Please design the shaft that carries one propeller of a toy quadcopter. Datum: underside of the gear at the shaft's lower end, heights upward, mm.

In order up the shaft: a plastic gear, bore 3.0, from 0 to 5.2; ball bearings of 3 mm bore at 5.5 to 8 and 28.5 to 31; a pressed collar from 31 to 35; the propeller's hub from 35 to 53. The hub has a 3 mm bore, an M1.6 screw across it at 46, and an inner flat 1.25 from the axis, square to that screw, from 43.3 upward.

The gear drives the shaft with up to 0.03 N m at 6,000 rpm. The propeller pulls up with 2 N, and the gear has to pass that on to the lower bearing. Propellers hit things. Light damp in storage. 200,000 a year.

The bearings fix the diameter, and the torque is no problem: 0.03 N m makes about 6 MPa in the plain shaft, and even a few times that at the cross hole is little for steel.

Lift pulls the shaft up through the gear, so the lower end needs a shoulder. Cold heading makes one from wire with no waste, a head 5 across and 1 thick. Turning the same head would cut most of a 5 mm bar into chips, 200,000 times. C10C is soft enough to head.

Above the head a knurl, 3.1 across and 4.5 long, bites into the gear's 3.0 bore and carries the torque. The rest is ground to 2.98, to slip through the bearings.

The shaft ends at 50, inside the hub. At 46 it is drilled and tapped M1.6 for the propeller's screw. A flat 1.2 from the axis runs from 42.5 to the top and turns the hub until both holes line up, so the owner needn't hunt for the thread. Nickel plating keeps off rust.

The model, in FreeCAD:

```python
"""Rotor shaft. The head's shoulder is at z = 0; the knurl above it carries the main gear."""

import FreeCAD as App
import Part
from FreeCAD import Vector

LEAD_IN = 0.3
GEAR_Z = 24
SHAFT_D, SHAFT_TOP, SHAFT_HEAD, KNURL_D, KNURL_L = 2.98, 74, (5, 1), 3.1, 4.5
CROSS_Z = 70
CROSS_D = 1.6
FLAT_Z = 66.5
FLAT_AT = 1.2

shaft = Part.makeCylinder(SHAFT_D / 2, SHAFT_TOP - GEAR_Z)
top_edge = max(shaft.Edges, key=lambda e: e.CenterOfMass.z)
shaft = shaft.makeChamfer(LEAD_IN, [top_edge])

knurl = Part.makeCylinder(KNURL_D / 2, KNURL_L)
head = Part.makeCylinder(SHAFT_HEAD[0] / 2, SHAFT_HEAD[1], Vector(0, 0, -SHAFT_HEAD[1]))
bottom_edge = min(head.Edges, key=lambda e: e.CenterOfMass.z)
head = head.makeFillet(LEAD_IN, [bottom_edge])
shaft = shaft.fuse([knurl, head]).removeSplitter()

cross = Part.makeCylinder(
    CROSS_D / 2, 2 * SHAFT_D, Vector(0, -SHAFT_D, CROSS_Z - GEAR_Z), Vector(0, 1, 0)
)  # tapped M1.6
flat = Part.makeBox(
    2 * SHAFT_D,
    SHAFT_D - FLAT_AT,
    SHAFT_TOP - (FLAT_Z - GEAR_Z),
    Vector(-SHAFT_D, -SHAFT_D, FLAT_Z - GEAR_Z),
)
shaft = shaft.cut(cross).cut(flat).removeSplitter()

result = shaft
Part.show(result)
```
